- This piece ties two rotors together through a vibrating tube, so that a spring can pull them into its ends.
- All positions are from the bottom of the socket in the first rotor.
- First rotor: socket 1.05 mm across, 2.7 deep; the joint is permanent.
- Tube: 2.2 to 12.2 mm, 1.9 bore, must not be touched.
- Second rotor: 1.05 bore, 11.7 to 14.7 mm, slides freely.
- Nut: M1 × 0.25, its thread at 17.9 to 18.7 mm when set. It must come off outward, and go at least 0.6 mm inward, but stop before the spring is solid, 1.6 mm inward.
- Pull up to 20 mN; 1 mN m of twist when the nut is turned.
- Nothing beyond 25 mm. 10 a year, dry room.

The pull is negligible, so straightness and a clean surface matter more than strength. Straightened, hard-drawn 304 wire of 1 mm gives both as bought, and only needs cutting and threading. It slides in the second rotor with 0.05 mm of clearance and leaves 0.45 mm all round inside the tube.

The twist from the nut is the real load. At the thread's root, about 0.69 mm, 1 mN m gives 16 × 1 / (π × 0.69³) = 15.5 MPa, which is low for this wire.

The thread is 4.5 mm long and starts 17 mm from the socket's bottom. The set nut can go at most 0.9 mm further in, and then the plain rod stops it with about 0.7 mm still left before the spring is solid. The second rotor runs only on the plain part. Total length is 21.5 mm, and both ends have a 0.1 mm chamfer to enter the socket and start the nut.

The model, in CadQuery:

```python
"""Rod. Tie rod through the tube. z = 0 is the threaded end, 21.5 mm from the socket's bottom, and z runs toward the socket; the thread covers z = 0 to 4.5."""

import cadquery as cq

ROD_D = 1
ROD_EDGE = 0.1
ROD_L = 21.5

rod = (
    cq.Workplane("XY")
    .circle(ROD_D / 2)
    .extrude(ROD_L)
    .edges("%CIRCLE")
    .chamfer(ROD_EDGE)
)

result = rod
```
